Beside a pH meter's console, this piece carries the swivelling post of an electrode arm, whose electrode must stay within 3° of vertical; 5,000 a year, 5 to 60 °C, splashed and wiped with ethanol. With the post's axis as datum (x right, y back, mm) and z 0 at 13 above the bench, the console offers a bay 64 wide from x -73.5, roof at z 0, with 2.9 screws at -65,±21 and -51,±21; two rubber feet, 1.5 high with 4x5 stems, go at 8,±23.5. The post stands on z 0 with a 31 bore, at least 17 clear inside, and a 6.5 journal down its axis from z 73 to 67.6, held from below by a screw, a 10 mm washer and a 1.9 high wave washer (35 N); a 2.5 wide rib inside it, 12.5 from the axis above z 11.5, must stop at 30° and -120° from x, and the arm is pushed with 4.5 N at z 237.

Uprightness asks for two bearings far apart. A 30.8 mm peg guides the post's foot, and a hollow mast rises to z 72, where a 6.7 mm hole holds the journal. With 0.2 mm of play at each, 65 mm apart, the post leans 0.2 / 65 = 0.2°. On the 11 mm high peg alone it could lean about 1°.

The push puts 4.5 x 231 / 65 = 16 N on the mast's top. At its root, 16.4 mm across with 2 mm walls, that makes 16 x 60 / 290 = 3.3 MPa.

All this is one moulding in PBT with 30% glass, which is stiff, creeps slowly and hardly swells in water. Peg and mast are cored from below, which keeps the walls even and lets washers and screw go up inside. The wave washer presses under the mast's top and so pulls the post down.

The base is an 11.5 mm deep tray with 2.5 mm walls and two ribs running to the peg. Two stops beside the mast catch the post's rib.

The model, in CadQuery:

```python
"""Bracket."""

import cadquery as cq

WALL = 2.5
FOOT = 1.5
CLEAR = 3.2
ARM_X, ARM_Y, BRACKET_TOP = 150, 16, 13
BRACKET_WIDTH, BRACKET_CORNER, BRACKET_NOSE = 63, 13.5, 20
BRACKET_FEET, FOOT_STEM = [(8, -23.5), (8, 23.5)], (4, 5)  # under its outer corners
BRACKET_ROOT, BRACKET_SCREWS = 77, [(x, ARM_Y + y) for x in (85, 99) for y in (-21, 21)]
PEG, PEG_HEIGHT, SWIVEL, STOP_RIB = 30.8, 11, (-30, 120), (2.5, 6)
MAST, MAST_WALL, MAST_HEIGHT, JOURNAL = 16.4, 2, 72, 6.5  # the post's second bearing, high above the peg


def disc(d, z0, z1, spots=((0, 0),), taper=0):
    """Round bosses or holes."""
    return cq.Workplane("XY", origin=(0, 0, z0)).pushPoints(list(spots)).circle(d / 2).extrude(z1 - z0, taper=taper)


def slab(size, z0, z1, spots=((0, 0),), taper=0):
    """Blocks, narrowed by the draft angle."""
    return cq.Workplane("XY", origin=(0, 0, z0)).pushPoints(list(spots)).rect(*size).extrude(z1 - z0, taper=taper)


def bracket_form(inset):
    half, root = BRACKET_WIDTH / 2 - inset, BRACKET_ROOT - ARM_X + inset
    plan = (
        cq.Sketch()
        .arc((BRACKET_CORNER - inset, -half), (BRACKET_NOSE - inset, 0), (BRACKET_CORNER - inset, half))
        .segment((root, half))
        .segment((root, -half))
        .close()
        .assemble()
        .vertices()
        .fillet(3 - inset)
        .reset()
    )
    z0 = FOOT - BRACKET_TOP
    return cq.Workplane("XY", origin=(0, 0, z0)).placeSketch(plan).extrude(-inset - z0, taper=1)


def swivel_stop(way):
    return slab((9, STOP_RIB[0]), PEG_HEIGHT, PEG_HEIGHT + STOP_RIB[1], [(PEG / 2 - 5.4, way * STOP_RIB[0])], taper=0.5)


sole = FOOT - BRACKET_TOP
bracket = bracket_form(0).faces(">Z").edges().fillet(1).cut(bracket_form(WALL))

root = BRACKET_ROOT - ARM_X + 1
bracket = (
    bracket
    .union(slab((-root - 10, 1.8), -WALL, sole + 0.5, [((root - 10) / 2, y) for y in (-7, 7)], taper=0.5))  # ribs
    .union(disc(PEG, 0, PEG_HEIGHT, taper=0.5))  # a hollow peg and mast
    .union(disc(PEG, -WALL, sole + 0.5, taper=0.5))
    .union(disc(MAST, PEG_HEIGHT, MAST_HEIGHT, taper=0.5))
)
for angle, way in zip(SWIVEL, (-1, 1)):  # stops for the post's rib
    bracket = bracket.union(swivel_stop(way).rotate((0, 0, 0), (0, 0, 1), angle - 90))

bracket = (
    bracket
    .cut(disc(PEG - 2 * WALL, sole, PEG_HEIGHT - WALL, taper=0.5))
    .cut(disc(MAST - 2 * MAST_WALL, PEG_HEIGHT - WALL, MAST_HEIGHT - WALL, taper=0.5))
    .cut(disc(JOURNAL + 0.2, MAST_HEIGHT - WALL, MAST_HEIGHT))
    .union(disc(2 * FOOT_STEM[0] - 0.5, -WALL, sole, BRACKET_FEET, taper=0.5))
    .cut(disc(FOOT_STEM[0] - 0.3, sole, -WALL, BRACKET_FEET, taper=0.5))
    .cut(disc(CLEAR, 0, -WALL, [(x - ARM_X, y - ARM_Y) for x, y in BRACKET_SCREWS]))
)

result = bracket
```
